- Open-topped half of a toy drone's plug-in battery; users pull it out by hand to charge.
- Datum: centre line, front stop, bay floor; y toward the open end. Sizes in mm.
- Bay: 23.1 wide, 11.5 high, mouth at y 52.5.
- Floor rib in the bay: x 6, 1.2 wide, 2.2 high, y 0 to 11. It must refuse a pack turned the wrong way.
- Sprung hook: 14 wide, 0.8 high, holding face y 53.1.
- Contents: pouch cell 20 x 35 x 8, which may come 0.5 wider and 0.2 thicker and swell by a tenth; board 20.1 x 11.6 x 0.8 at the front, its top at z 10.1, micro-USB socket underneath facing forward.
- A lid, 22.8 wide and 1.1 thick, is welded on at z 10.1. Its locating rim, 20.6 wide overall and 1.0 thick, reaches 0.4 down inside the walls, over the cell's long edges and behind it.
- Pack mass 15 g; the cell warms in use.
- 200,000 a year.

Cell growth decides the height: 8 mm plus a tenth plus 0.2 is 9.0 mm, and the tray is 9.05 mm deep inside. With 1.0 mm walls it is 22.8 mm wide and slides in the bay with 0.15 mm each side. I mould it in ABS, to be welded to its lid. The rim that the brief gives the lid leaves only 8.65 mm over the cell's long edges: enough for a new cell of 8.2 mm, but up to 0.35 mm short for one that has swollen right out to its edges. So I ask the lid's designer to cut the rim away over the cell and keep it only behind it, which gives the long edges the full 9.05 mm, and to add a lug at each side wall, as thick and deep as the rim and 1.0 mm long, from y 14.3 to 15.3. The tray leaves 1.5 mm for it between the board's stops and the cell. Without the lugs the lid's front could swing aside before it is welded, and rub in the bay.

- A groove in the floor clears the bay's rib by 0.35 mm. It lies off centre, so a pack turned over meets the rib.
- The rear wall has a square heel for the hook to hold.
- Two ribbed wings stand 8 mm out behind, either side of the hook, for finger and thumb.
- The board rests on four ribs against two stops, so pushing in a charging plug doesn't load the cell.
- The port is a 10.4 mm wide notch in the front wall, open at the rim, so it needs no slide.
- Slots under the cell run lengthwise, so the hook rides along their bars and doesn't catch.

The model, in CadQuery:

```python
"""Battery case. The brief's datum lies at x 0, y -19.9, z 12 here; the axes run the same way."""

import cadquery as cq

WALL = 1.0
RIB_DRAFT = 0.6
BELLY = 11
FLOOR = BELLY + WALL
BOARD_T = 0.8
CELL = (20, 35, 8)                          # 802035 pouch; the case takes it 0.5 wider, and 0.2 thicker and swollen by a tenth
PACK_W, PACK_FRONT, PACK_REAR, PACK_BOTTOM, PACK_SEAM = 22.8, -19.9, 33, FLOOR + 0.05, 22.1
PACK_WALL = 1.0
PACK_PLAY = 0.15
PACK_BOARD = (20.1, 11.6)
PACK_BOARD_Y = PACK_FRONT + PACK_WALL + PACK_PLAY + PACK_BOARD[1] / 2
CELL_FRONT = PACK_BOARD_Y + PACK_BOARD[1] / 2 + 2.8  # leaves room for the lid's lugs behind the board's stops
PACK_VENT = (15, 1.5, 3.4, 5)               # length, width, pitch and count; lengthwise, so that the hook rides on their bars
GRIP_L, GRIP_ROOT, GRIP_TIP, GRIP_RIB_D, GRIP_RIBS, GRIP_PITCH = 8, 2.0, 1.1, 1.5, 3, 2.5  # two ribbed wings to pinch
BAY_KEY_X, BAY_KEY_L, BAY_KEY_W, BAY_KEY_H, BAY_KEY_PLAY = 6, 11, 1.2, 2.2, 0.35  # the pack goes home one way only
PORT_W = 10.4
PORT_BOTTOM = 17.9


def oblong(x0, x1, y0, y1, radius=0.0):
    sketch = cq.Sketch().push([((x0 + x1) / 2, (y0 + y1) / 2)]).rect(abs(x1 - x0), abs(y1 - y0)).reset()
    if radius:
        sketch = sketch.vertices().fillet(radius).reset()
    return sketch


def drafted(sketch, z0, z1, draft=RIB_DRAFT):
    """A level sketch drawn up or down from z0 to z1, narrowing on the way."""
    prism = cq.Workplane("XY", origin=(0, 0, z0)).placeSketch(sketch).extrude(abs(z1 - z0), taper=draft)
    if z1 < z0:
        prism = prism.mirror("XY", (0, 0, z0))
    return prism


def rib(x0, x1, y0, y1, z0, z1, radius=0.0):
    """A block or pocket that narrows from z0 to z1."""
    return drafted(oblong(x0, x1, y0, y1, radius), z0, z1)


def louvres(length, width, pitch, count, x, y, z, depth):
    """A row of slots along y with its middle at (x, y)."""
    return (
        cq.Workplane("XY", origin=(x, y, z))
        .rarray(pitch, 1, count, 1)
        .slot2D(length, width, 90)
        .extrude(depth)
    )


PACK_FLOOR, PACK_BOARD_Z = PACK_BOTTOM + PACK_WALL, PACK_SEAM - BOARD_T

x, board_end = PACK_W / 2 - PACK_WALL, PACK_BOARD_Y + PACK_BOARD[1] / 2 + 0.1
groove, groove_end, groove_top = BAY_KEY_W / 2 + BAY_KEY_PLAY, PACK_FRONT + BAY_KEY_L + BAY_KEY_PLAY, FLOOR + BAY_KEY_H + BAY_KEY_PLAY

side, end = PACK_W / 2 - 0.05, PACK_REAR + GRIP_L
grip = (
    cq.Sketch()
    .polygon([
        (side, PACK_REAR - PACK_WALL),
        (side, end),
        (side - GRIP_TIP, end),
        (side - GRIP_ROOT, PACK_REAR - PACK_WALL),
        (side, PACK_REAR - PACK_WALL),
    ])
    .vertices(">Y")
    .fillet(0.4)
    .reset()
)
wing = drafted(grip, PACK_SEAM, PACK_BOTTOM)
for k in range(GRIP_RIBS):
    peg = cq.Sketch().push([(side, end - GRIP_RIB_D / 2 - 0.1 - k * GRIP_PITCH)]).circle(GRIP_RIB_D / 2).reset()
    wing = wing.union(drafted(peg, PACK_SEAM, PACK_BOTTOM))

case = rib(-PACK_W / 2, PACK_W / 2, PACK_FRONT, PACK_REAR, PACK_SEAM, PACK_BOTTOM, radius=1.2)
case = case.faces("<Z").edges().chamfer(0.4)
case = case.union(rib(GRIP_TIP - PACK_W / 2, PACK_W / 2 - GRIP_TIP, PACK_REAR - 2, PACK_REAR, PACK_SEAM, PACK_BOTTOM))  # a square heel for the hook
case = case.union(wing).union(wing.mirror("YZ"))
case = case.cut(rib(-x, x, PACK_FRONT + PACK_WALL, PACK_REAR - PACK_WALL, PACK_SEAM, PACK_FLOOR, radius=0.3))
for side in (1, -1):  # the board lies on four ribs, against two stops
    for y in (PACK_FRONT + 3, board_end - 2.5):
        case = case.union(rib(side * (x - 1.2), side * (x + 0.3), y - 0.6, y + 0.6, PACK_FLOOR, PACK_BOARD_Z))
    case = case.union(rib(side * (x - 1.6), side * (x + 0.3), board_end - 0.1, board_end + WALL + 0.15, PACK_FLOOR, PACK_SEAM - 0.2))
case = case.union(
    rib(BAY_KEY_X - groove - PACK_WALL, BAY_KEY_X + groove + PACK_WALL, PACK_FRONT + PACK_WALL / 2, groove_end + PACK_WALL, PACK_FLOOR, groove_top + PACK_WALL)
)  # the groove for the bay's key
case = case.cut(rib(BAY_KEY_X - groove, BAY_KEY_X + groove, PACK_FRONT - 1, groove_end, PACK_BOTTOM, groove_top))
case = case.cut(rib(-PORT_W / 2, PORT_W / 2, PACK_FRONT - 1, PACK_FRONT + 2, PACK_SEAM, PORT_BOTTOM))  # micro-USB B plug
for share in (0.25, 0.75):
    case = case.cut(louvres(*PACK_VENT, 0, CELL_FRONT + CELL[1] * share, PACK_BOTTOM, PACK_WALL))

result = case
```
